- Swings a hook back over the rear rack post and holds it there.
- Datum: a flat steel seat; x toward the post. Two 2 mm rivets hold the spring at x 0 and 7.
- The hook pivots at x 27. The spring presses on its bar, x 35 to 40, which rests 2.8 from the seat. The bar is two tabs with a 2 mm gap at the centreline.
- Swung 7° to release, the bar comes about 1.3 nearer the seat.
- The finger pushes at x 68.5 and should feel 2 to 20 N.
- The hook must return whichever way up the rail hangs.
- 200,000 a year, indoors.

There is 2.8 of height and plenty of length, so a flat leaf fits better than a coil. I use hard 301 stainless strip, 0.6 thick and 12 wide, which spans the gap between the bar's two tabs.

The leaf lies flat under its rivets, slopes away at 5.2° and ends in a 7 mm flat that covers the bar. The seat backs it as far as its first bend, at x 10. Over the 27.5 mm from there to the bar it gives about 5.9 N/mm. The die bends it 3° further than it sits, so it already presses with about 8 N at rest.

With the hook swung, that grows to about 16 N. The bar is 10.5 from the pivot and the finger 41.5, so the finger feels 4 N. The stress at the first bend is about 600 MPa, which hard strip stands. Bends of 3 mm radius keep it from cracking.

The model, in CadQuery:

```python
"""Leaf spring. Returns the rear hook."""

from math import cos, radians, sin
import cadquery as cq

T_LEAF = 0.6
LEAF_W = 12
LEAF_RIVETS = [(0, 0), (7, 0)]
LEAF_ROOT = 10
LEAF_H = 2.8
LEAF_R = 3
LEAF_ANGLE = 5.2


def joggle(t, r, rise, angle):
    """How far a step in a strip runs."""
    a, middle = radians(angle), r + t / 2
    flat = (rise - 2 * middle * (1 - cos(a))) / sin(a)
    return 2 * middle * sin(a) + flat * cos(a)


rise = LEAF_H - T_LEAF
a = radians(LEAF_ANGLE)
outer = LEAF_R + T_LEAF
step_end = LEAF_ROOT + joggle(T_LEAF, LEAF_R, rise, LEAF_ANGLE)
tip = step_end + 7

result = (
    cq.Workplane("XZ")
    .moveTo(-3, 0)
    .lineTo(LEAF_ROOT, 0)
    .tangentArcPoint((LEAF_ROOT + outer * sin(a), outer * (1 - cos(a))), relative=False)
    .lineTo(step_end - LEAF_R * sin(a), rise - LEAF_R * (1 - cos(a)))
    .tangentArcPoint((step_end, rise), relative=False)
    .lineTo(tip, rise)
    .lineTo(tip, LEAF_H)
    .lineTo(step_end, LEAF_H)
    .tangentArcPoint((step_end - outer * sin(a), LEAF_H - outer * (1 - cos(a))), relative=False)
    .lineTo(LEAF_ROOT + LEAF_R * sin(a), T_LEAF + LEAF_R * (1 - cos(a)))
    .tangentArcPoint((LEAF_ROOT, T_LEAF), relative=False)
    .lineTo(-3, T_LEAF)
    .close()
    .extrude(LEAF_W / 2, both=True)
    .faces("<Z")
    .workplane(origin=(0, 0, 0))
    .pushPoints(LEAF_RIVETS)
    .hole(2.1)
)
```
